- Job: the fixed tube between a robot's elbow housing and its roll joint, with turning shafts inside.
- Datum: the housing's front face, forward positive. The housing has a 160 mm bore, 10 mm deep, and twelve M12 threads on a 220 mm circle. Behind the bore its opening is 150 mm.
- Front, at +695 mm: a reducer with a 188 mm spigot 25 mm long, a 244 mm flange and twelve M8 screws on a 224 mm circle. Behind the spigot its gears reach back to +656, within a 148 mm circle.
- The outer shaft, 55 mm, runs in a 55 × 90 × 18 bearing from −26 to −8. A 62 × 80 × 10 lip seal follows it. Near the reducer a 65 × 85 × 10 seal runs on the input gear, whose track lies from +634 to +656.
- The greases of elbow and reducer must not mix.
- Two cable holders sit on top, 92 mm off the axis, at +185 and +440, each on two M6 screws 88 mm apart across the tube.
- Loads: 12.5 kN m bending at the rear, 3.9 kN m twist.
- 1,500 a year.

Weight here loads the elbow, so the tube is A356, sand-cast upright round a core and milled at both ends.

It is 176 mm outside with a 140 mm bore. The section modulus is 321,000 mm³, so 12.5 kN m gives 39 MPa. The root flange is 250 mm across and 25 mm thick for the twelve M12 screws. A nose reaches 34 mm back into the housing and holds the shaft's bearing, a circlip groove and the first seal. One clamping thus machines the rear spigot and the bearing seat in line.

At the front the tube swells to the reducer's flange. A cast web behind it has a 72 mm hole and a seat for the second seal, which closes the reducer's grease room. That room has a tapped inlet and outlet. Two raised pads on top take the M6 threads. Tapped holes in both ends hold the casting for machining and are plugged afterwards.

The model, in FreeCAD:

```python
"""Forearm. z runs forward along its axis and y points up; the elbow housing's front face, the brief's datum, is at z = 320. J4 is the roll joint."""

import math
import FreeCAD as App
import Part
from FreeCAD import Vector


def frame(origin=(0, 0, 0), z=(0, 0, 1), x=(1, 0, 0)):
    x, z = Vector(*x), Vector(*z)
    return App.Placement(Vector(*origin), App.Rotation(x, z.cross(x), z, "ZXY"))


def ahead(x, y=0, z=0):
    """A face that looks along +x."""
    return frame((x, y, z), (1, 0, 0), (0, 1, 0))


def behind(x, y=0, z=0):
    """A face that looks along -x."""
    return frame((x, y, z), (-1, 0, 0), (0, 1, 0))


def up(z):
    return frame((0, 0, z))


def down(z):
    return frame((0, 0, z), (0, 0, -1))


def polar(r, angle):
    return (r * math.cos(math.radians(angle)), r * math.sin(math.radians(angle)))


def circle_of(r, count):
    return [polar(r, 180 / count + 360 * k / count) for k in range(count)]


def rect(x0, y0, x1, y1, r=0):
    return [(x0, y0, r), (x1, y0, r), (x1, y1, r), (x0, y1, r)]


PITCH = {6: 1, 8: 1.25}
CLEAR = {12: 13.5}
CIRCLIPS = {90: (3, 7.6, 93.5, 3.15)}  # DIN 472 by bore: thick, wide, and the groove's diameter and width
LIP_SEALS = {"J4 shaft": (62, 80, 10), "J4 input": (65, 85, 10)}  # shaft, bore, width
LEAD_IN = 0.5  # chamfer on turned ends and bores
SNUG = 0.012  # k5 and N7 bearing seats
SEAT_PLAY = 0.5  # behind a reducer's spigot
SLIP = 0.04  # off the rear spigot's radius, which leaves it 0.08 under its bore
BEARINGS = {"6011": (55, 90, 18)}  # bore, outside, width


def port(at, spots, wall, d=8):
    """A tapped mouth for a nipple or a plug, drilled on through the wall."""
    return (at, spots, d, 10, "tap", wall)


RV4_REAR, RV4_SPIGOT, RV4_FLANGE = -25, 94, 122
RV4_CASE_BOLTS = circle_of(112, 12)
CASE_FRONT = 320
GUIDE_BOLTS = [(-44, 0), (44, 0)]
ROOT_R, ROOT_T, ROOT_LAND, ROOT_SPIGOT, TUBE_R, TUBE_BORE, NOSE_X, NOSE_R, J4_FACE = 125, 25, 97, 80, 88, 70, 286, 58, 1015
WEB_X, J4_PORT_X, J4_PORT_R, J4_ROOM_R = 972, 980, 108, 80  # the web closes the J4 reducer's grease room
ROOT_BOLTS = circle_of(110, 12)
FOREARM_PADS = [frame((0, TUBE_R + 4, z), (0, 1, 0)) for z in (505, 760)]
# place, spots, diameter, depth, kind, passage
FOREARM_HOLES = {
    "root": (up(CASE_FRONT + ROOT_T), ROOT_BOLTS, 12, ROOT_T),
    "J4 case": (up(J4_FACE), RV4_CASE_BOLTS, 8, 17, "tap"),
    "inlet": port(ahead(J4_PORT_R, 0, J4_PORT_X), [(0, 0)], J4_PORT_R - J4_ROOM_R + 1),
    "outlet": port(behind(-J4_PORT_R, 0, J4_PORT_X), [(0, 0)], J4_PORT_R - J4_ROOM_R + 1),
    "rear fixture": port(down(CASE_FRONT - 8), circle_of(66, 4), 70),
    "front fixture": port(up(WEB_X), circle_of(66, 4), 40),  # plugged once the casting is milled
    "bracket": (FOREARM_PADS[0], GUIDE_BOLTS, 6, 13, "tap"),
    "guide": (FOREARM_PADS[1], GUIDE_BOLTS, 6, 13, "tap"),
}
NOSE_SEAT = 8 + BEARINGS["6011"][2]
SEAL_GAP = 1


def corners_of(points):
    """For each corner (x, z, radius) of a closed outline: where its arc begins, its middle, and where it ends."""
    arcs = []
    for before, here, after in zip([points[-1], *points[:-1]], points, [*points[1:], points[0]]):
        at, r = Vector(here[0], 0, here[1]), here[2] if len(here) > 2 else 0
        if not r:
            arcs.append((at, at, at))
            continue
        a = (Vector(before[0], 0, before[1]) - at).normalize()
        b = (Vector(after[0], 0, after[1]) - at).normalize()
        half = a.getAngle(b) / 2
        middle = at + (a + b).normalize() * (r / math.sin(half) - r)
        arcs.append((at + a * (r / math.tan(half)), middle, at + b * (r / math.tan(half))))
    return arcs


def outline(points):
    """A closed wire in the XZ plane."""
    arcs, edges = corners_of(points), []
    for (a, middle, b), following in zip(arcs, arcs[1:] + arcs[:1]):
        if (a - b).Length > 1e-6:
            edges.append(Part.Arc(a, middle, b).toShape())
        if (b - following[0]).Length > 1e-6:
            edges.append(Part.LineSegment(b, following[0]).toShape())
    return Part.Wire(edges)


def turned(profile, at=App.Placement()):
    """Revolves a profile of (radius, z, corner radius) about the z of a place."""
    solid = Part.Face(outline(profile)).revolve(Vector(0, 0, 0), Vector(0, 0, 1), 360)
    return solid.transformed(at.toMatrix())


def seat(r, z_mouth, z_floor):
    """A machined bore with its lead-in."""
    way = 1 if z_floor > z_mouth else -1
    return turned([(0, z_mouth), (r + LEAD_IN, z_mouth), (r, z_mouth + way * LEAD_IN), (r, z_floor), (0, z_floor)])


def ring_seat(number):
    """The radius of the N7 bore for a bearing's outer ring."""
    return (BEARINGS[number][1] - SNUG) / 2


def guide_pad(at, depth=32, taper=5):
    """A pad that looks along +y and widens towards the tube."""
    grow = depth * math.tan(math.radians(taper))
    top = outline(rect(-54, -16, 54, 16, 14))
    foot = outline(rect(-54 - grow, -16 - grow, 54 + grow, 16 + grow, 14 + grow))
    return Part.makeLoft([top.translated(at.Base), foot.translated(at.Base - Vector(0, depth, 0))], True, True)


def clip_groove(number, at):
    """For the circlip on a bearing's outer ring; z of the place points to the bore's mouth."""
    bore = BEARINGS[number][1]
    inner, outer, high = bore / 2 - 1, CIRCLIPS[bore][2] / 2, CIRCLIPS[bore][3]
    return turned([(inner, 0), (outer, 0), (outer, high), (inner, high)], at)


def drill(at, spots, d, depth, kind="clear", passage=0):
    """The tools for a row of holes."""
    if kind == "tap":
        r, core = d / 2, {8: 6.8}.get(d, d - PITCH[d]) / 2
        deep = passage or depth + 3 * PITCH[d]
        floor = [(r, -depth), (core, -depth), (core, -deep), (0, -deep - 0.6 * core)]
    else:
        r = CLEAR[d] / 2
        floor = [(r, -depth - 0.5), (0, -depth - 0.5)]
    tool = turned([(0, 0.5), (r, 0.5), *floor])
    return [tool.transformed((at * App.Placement(Vector(x, y, 0), App.Rotation())).toMatrix()) for x, y in spots]


def forearm_casting():
    root, spigot = CASE_FRONT + ROOT_T, ROOT_SPIGOT - SLIP
    forearm = turned([
        (0, NOSE_X), (NOSE_R, NOSE_X), (NOSE_R + 1, CASE_FRONT - 8), (spigot - LEAD_IN, CASE_FRONT - 8),
        (spigot, CASE_FRONT - 8 + LEAD_IN), (spigot, CASE_FRONT), (ROOT_R, CASE_FRONT), (ROOT_R, root), (ROOT_LAND, root),
        (TUBE_R, root + 12, 20), (TUBE_R, 405, 8), (TUBE_R + 7, 413, 4), (TUBE_R + 7, 425, 4), (TUBE_R, 433, 8),
        (TUBE_R - 2, 880, 8), (TUBE_R + 6, 888, 4), (TUBE_R + 6, 902, 4), (TUBE_R - 1, 912, 8),
        (TUBE_R + 2, 950, 45), (RV4_FLANGE + 3, 986, 6), (RV4_FLANGE + 3, J4_FACE), (0, J4_FACE)])
    for at in FOREARM_PADS:
        forearm = forearm.fuse(guide_pad(at))
    forearm = forearm.removeSplitter()
    cuts = [turned([
        (0, NOSE_X), (35, NOSE_X), (35, CASE_FRONT + 12, 8), (TUBE_BORE, CASE_FRONT + 40, 20), (TUBE_BORE, WEB_X - 20, 12),
        (36, WEB_X - 16), (36, WEB_X), (J4_ROOM_R, WEB_X, 3), (J4_ROOM_R, J4_FACE), (0, J4_FACE)])]
    for row in ("inlet", "outlet"):
        cuts.append(turned([(0, 0), (10, 0), (11, 20), (0, 20)], FOREARM_HOLES[row][0]))
    cuts += [
        seat(ring_seat("6011"), NOSE_X, NOSE_X + NOSE_SEAT),
        seat(LIP_SEALS["J4 shaft"][1] / 2, NOSE_X + NOSE_SEAT, NOSE_X + NOSE_SEAT + SEAL_GAP + LIP_SEALS["J4 shaft"][2]),
        seat(LIP_SEALS["J4 input"][1] / 2, WEB_X, WEB_X - LIP_SEALS["J4 input"][2]),
        seat(RV4_SPIGOT, J4_FACE, J4_FACE + RV4_REAR - SEAT_PLAY),
    ]
    for tool in cuts:
        forearm = forearm.cut(tool)
    return forearm.removeSplitter()


result = forearm_casting().cut(clip_groove("6011", down(NOSE_X + 8)))
for holes in FOREARM_HOLES.values():
    result = result.cut(drill(*holes))
result = result.removeSplitter()
Part.show(result)
```
